Hold a 70 mm cable conduit behind a robot's elbow, so that it can loop freely over the arm. The support hangs from a level steel shelf on the forearm.

Datum: the shelf's rear edge, at its underside.
- The shelf has four M8 threads, 78 and 188 mm ahead of the edge, 14 mm to each side of the centre line.
- An upper clamp stands at the level of the shelf's underside. Its two M8 threads are 383 and 423 mm behind the edge, 20 mm left of centre.
- A lower clamp hangs from a face 233 mm below the datum, with M8 threads on the centre line, 515 and 555 mm behind.
- Motors fill the space from 45 mm below the shelf downward, as far back as 361 mm. One plug, which starts 51 mm right of the centre line, rises to 12 mm below the shelf.
- The forearm's cast joint flange rises to 21 mm below the shelf, from about 40 to 89 mm ahead of the edge.

Allow 200 N at the lower clamp, including the arm's jerks. Spatter, damp. Yearly need: 400.

Both clamps and the shelf can be served by one strip with two bends. It runs back under the shelf at full height, over the motors, drops behind them and turns back again as a foot for the lower clamp. Laser cutting and a press brake make it with no welds.

The long overhang sets the thickness. The load is 613 mm behind the rear pair of shelf screws: 200 N x 613 mm = 123 N m. The strip's own 6.4 kg behind those screws adds 24 N m, counted twice for the jerks: 171 N m in all. A strip of 96 x 10 mm, less two 9 mm holes, sees 131 MPa there, which S235 bears with room to spare. The tip gives about 12 mm, harmless for a conduit.

At 10 mm thick the strip passes 35 mm above the motors, and at 96 mm wide it passes 3 mm beside the plug. Under the strip, 8 mm screw heads on 1.6 mm washers would clear the joint flange by only 1.4 mm, which is little over a raw casting; the rear pair needs low heads, 5 mm high, which leave 4.4 mm. No screw or key can enter the 11 mm between strip and flange, so the strip must be screwed to the shelf before the shelf goes on the forearm. The bends have a 16 mm inside radius, the least that EN 10025-2 recommends for 10 mm S235 bent across the rolling direction, so the strip must be cut lengthwise along it. All eight holes are plain 9 mm, since the threads are in the neighbours. Zinc plating protects it.

CAD program (OpenSCAD, mm):

```openscad
// Conduit boom. The brief's datum, on the centre line, is at x = 122, z = 469; x points ahead, y left and z up.

$fn = 96;

CLEAR_8 = 9;
PANEL_T = 8;
CONDUIT_Y = 20;
SHELF_Z = 477;
BOOM_T = 10;
BOOM_R = 16;
BOOM_W = 96;
BOOM_FRONT = 330;
BOOM_DROP = -342;
BOOM_REAR = -450;
BOOM_FOOT = 236;
BOOM_SCREWS = corners(55, 14, [255, 0]);
CLAMPS = [[-413, 0], [-281, CONDUIT_Y]];
CLAMP_SCREWS = [for (c = CLAMPS) [for (s = [1, -1]) [c.x + s * 20, c.y]]];

t = BOOM_T;
top = SHELF_Z - PANEL_T;
r = BOOM_R;
side = [
    [BOOM_FRONT, top],
    [BOOM_DROP - t, top, r + t],
    [BOOM_DROP - t, BOOM_FOOT + t, r],
    [BOOM_REAR, BOOM_FOOT + t],
    [BOOM_REAR, BOOM_FOOT],
    [BOOM_DROP, BOOM_FOOT, r + t],
    [BOOM_DROP, top - t, r],
    [BOOM_FRONT, top - t]
];

function corners(u, v, centre = [0, 0]) =
    [for (s = [[1, 1], [-1, 1], [-1, -1], [1, -1]]) centre + [s.x * u, s.y * v]];

function unit(v) = v / norm(v);

// The points of an arc of the given radius that rounds a corner.
function arc(before, corner, after, radius) =
    let (
        a = unit(before - corner),
        b = unit(after - corner),
        half = acos(a * b) / 2,
        centre = corner + unit(a + b) * radius / sin(half),
        start = corner + a * radius / tan(half) - centre,
        end = corner + b * radius / tan(half) - centre,
        sweep = 180 - 2 * half,
        steps = ceil($fn * sweep / 360)
    )
    [for (i = [0 : steps])
        centre + (start * sin(sweep * (1 - i / steps)) + end * sin(sweep * i / steps)) / sin(sweep)];

// A face through corners [x, y, radius].
module outline(points) {
    n = len(points);
    xy = [for (p = points) [p.x, p.y]];
    polygon([
        for (i = [0 : n - 1])
            each len(points[i]) > 2
                ? arc(xy[(i + n - 1) % n], xy[i], xy[(i + 1) % n], points[i][2])
                : [xy[i]]
    ]);
}

module holes(points, d, start, end) {
    for (at = points)
        translate([at.x, at.y, start])
            cylinder(d = d, h = end - start);
}

difference() {
    rotate([90, 0, 0])
        linear_extrude(height = BOOM_W, center = true)
            outline(side);
    holes(concat(BOOM_SCREWS, CLAMP_SCREWS[1]), CLEAR_8, top - t - 1, top + 1);
    holes(CLAMP_SCREWS[0], CLEAR_8, BOOM_FOOT - 1, BOOM_FOOT + t + 1);
}
```
